We need the push piece between a fingertip and a board-mounted switch in a toy aircraft. Take the board's top face as zero and the switch's axis as centre.

The switch's moving head is 2.4 mm square, from 5.5 to 7.3 mm high, on a 3.5 mm round shoulder. It travels 0.25 mm and needs 1.6 N.

The roof above is 1.0 mm thick and slopes 13.6°, rising toward the nose. Its outer face crosses the axis at 13.8 mm, with a round 5.1 mm hole there. The board goes in first and the roof is lowered over it.

The piece must not fall out, rattle round or stay pressed. It should show what it does. Dry use, 0–40 °C. Quantity: 200,000 a year.

The sloping roof settles most of this shape. The top is cut to the same 13.6° and lies flush, so the button must not turn. A square socket on the switch's square head holds it and keeps it from turning. The square fits four ways round, so the button is pressed on with its high side toward the nose; any other way the flange meets the roof and holds the switch down. The socket is 2.36 mm for a 2.4 mm head, with a lead-in at its mouth.

The round part is 4.7 mm, leaving 0.2 mm all round in the hole. Below the roof a 6.6 mm flange, 0.9 mm thick, is too wide to pass the hole if the press fit lets go. It stands 0.5 mm below the roof's inner face, so it never holds the switch down.

ABS is moulded with the parting on the flange's slope, and a core pin forms the socket. The sign is sunk 0.15 mm into the top, so it needs no printing. A filled disc with a bar that runs off the front edge would be simpler, but it is no power sign and would not show what the button does. So the sign is a ring, 3 mm outside and 2.2 mm inside, with a 1.2 mm gap toward the nose and a 0.4 mm wide bar from the centre through that gap, ending 1.8 mm out, 0.6 mm short of the edge. It is sunk straight down, as the mould opens; sunk square to the slope, its walls would undercut by 0.04 mm.

The part in CadQuery (millimetres):

```python
"""Power button. z is up and +y points to the nose; the board's top face is at z = 24 and the switch's axis at x = 0, y = -29.8."""

import math
import cadquery as cq

DRAFT = 0.6  # degrees, on the square stem
ABS_WALL = 1
BUTTON_Y, BUTTON_Z, BUTTON_TILT, BUTTON_D, BUTTON_FLANGE_D, BUTTON_PLAY = -29.8, 37.8, 13.6, 4.7, 6.6, 0.5
BOARD_Z = 23.2
BOARD_T = 0.8
BOARD_TOP = BOARD_Z + BOARD_T
SWITCH_H = 7.3
SWITCH_HEAD_W, SWITCH_HEAD_H, BUTTON_STEM_W = 2.4, 1.8, 4.4


def tan(degrees):
    return math.tan(math.radians(degrees))


def post(d, z0, z1):
    """An upright round post on the switch's axis, d across."""
    return cq.Workplane("XY", origin=(0, BUTTON_Y, z0)).circle(d / 2).extrude(z1 - z0)


def square(w, z0, z1, draft=0.0):
    """An upright square post on the switch's axis, w wide at z0, that narrows toward z1 by its draft."""
    base = cq.Workplane("XY", origin=(0, BUTTON_Y, z0)).rect(w, w)
    if not draft:
        return base.extrude(z1 - z0)
    top = w - 2 * (z1 - z0) * tan(draft)
    return base.workplane(offset=z1 - z0).rect(top, top).loft(ruled=True)


slope = cq.Location((0, BUTTON_Y, BUTTON_Z), (BUTTON_TILT, 0, 0))


def slab(z0, z1):
    """A wide slab between two heights along the slope's normal."""
    return cq.Workplane(cq.Plane(slope)).workplane(offset=z0).rect(12, 12).extrude(z1 - z0)


end, under = BOARD_TOP + SWITCH_H - SWITCH_HEAD_H, ABS_WALL + BUTTON_PLAY
above_flange = slab(-under - 0.4, 5)

# lies under the roof
flange = post(BUTTON_FLANGE_D, 33, 40).intersect(slab(-under - 0.9, -under))

# pressed on the switch's square head, which holds and clocks it
stem = square(BUTTON_STEM_W, end, BUTTON_Z, -DRAFT).cut(above_flange)
bore, seat = SWITCH_HEAD_W - 0.04, end + SWITCH_HEAD_H + 0.1

button = (
    post(BUTTON_D, 34, 40)
    .intersect(slab(-under - 0.5, 0))
    .union(flange)
    .union(stem)
    .cut(square(bore + 0.5, end, end + 0.25, 45))
    .cut(square(bore, end, seat))
    .cut(square(bore, seat, BUTTON_Z - 1.6, 1))
)

# the sunk power sign: a ring with a gap toward the nose, and a bar through the gap
sign = (
    cq.Sketch()
    .circle(1.5)
    .circle(1.1, mode="s")
    .push([(0, 1)])
    .rect(1.2, 2, mode="s")
    .reset()
    .push([(0, 0.9)])
    .rect(0.4, 1.8)
    .reset()
    .clean()
)
for face in sign.faces().vals():
    # upright, as the mould opens
    groove = cq.Solid.extrudeLinear(face.moved(slope), cq.Vector(0, 0, -0.15))
    button = button.cut(cq.Workplane(obj=groove))

result = button
```
